A navigation laser stands on a 76 mm tube above the stacker's mast. Both ends of the tube need a foot: one on the mast head, one under the laser. One design should serve both; that makes 60 a year.

Measured from the tube's axis, both the mast head and the laser have four M8 threads at (±65, ±22). The laser's base is 160 × 116. The lifting carriage passes 49 behind the axis, beside the lower foot.

The laser weighs 2.4 kg and must keep its aim. Someone steadying himself on it may push with 300 N, 650 above the mast head. Indoors.

Stiffness and a flat seat decide this part, because any tilt at the foot moves the laser's beam. I cut a plain plate, 170 × 80 × 12, from S355 and weld the tube to it.

A 300 N push at 650 gives 195 N m. Across the 44 between screw rows, two screws pull with 195 / 0.044 / 2 = 2.2 kN each. They stand 31 outside the tube, so half the plate's width bends with 2,200 × 31 / (40 × 12² / 6) = 71 MPa.

The depth of 80 puts the rear edge 40 from the axis, 9 clear of the carriage. The length carries the holes at ±65, where an M8 head still leaves about 24 to the tube for the weld and a key.

The holes are 9, drilled through, so the plate fits either way up. A 30 mm hole goes through the middle, and the corners are rounded to 8.

The model, in FreeCAD:

```python
"""Pole flange."""

import FreeCAD as App
import Part
from FreeCAD import Vector


def four(dx, dy, about=(0, 0)):
    return [(about[0] + a * dx, about[1] + b * dy) for a in (1, -1) for b in (1, -1)]


PASS = {3: 3.4, 4: 4.5, 5: 5.5, 6: 6.6, 8: 9, 10: 11, 12: 13.5, 16: 17.5}  # clearance holes, ISO 273
FLANGE_T = 12
POLE_FIXES = four(65, 22)


def oblong(u0, u1, v0, v1, t, r):
    box = Part.makeBox(u1 - u0, v1 - v0, t, Vector(u0, v0, 0))
    corners = [e for e in box.Edges if e.BoundBox.ZLength > t / 2]
    return box.makeFillet(r, corners)


def holes(shape, d, z0, z1, spots=((0, 0),)):
    return shape.cut([Part.makeCylinder(d / 2, z1 - z0, Vector(u, v, z0)) for u, v in spots])


p = oblong(-85, 85, -40, 40, FLANGE_T, 8)
p = holes(p, PASS[8], 0, FLANGE_T, POLE_FIXES)
p = holes(p, 30, 0, FLANGE_T)

result = p
Part.show(result)
```
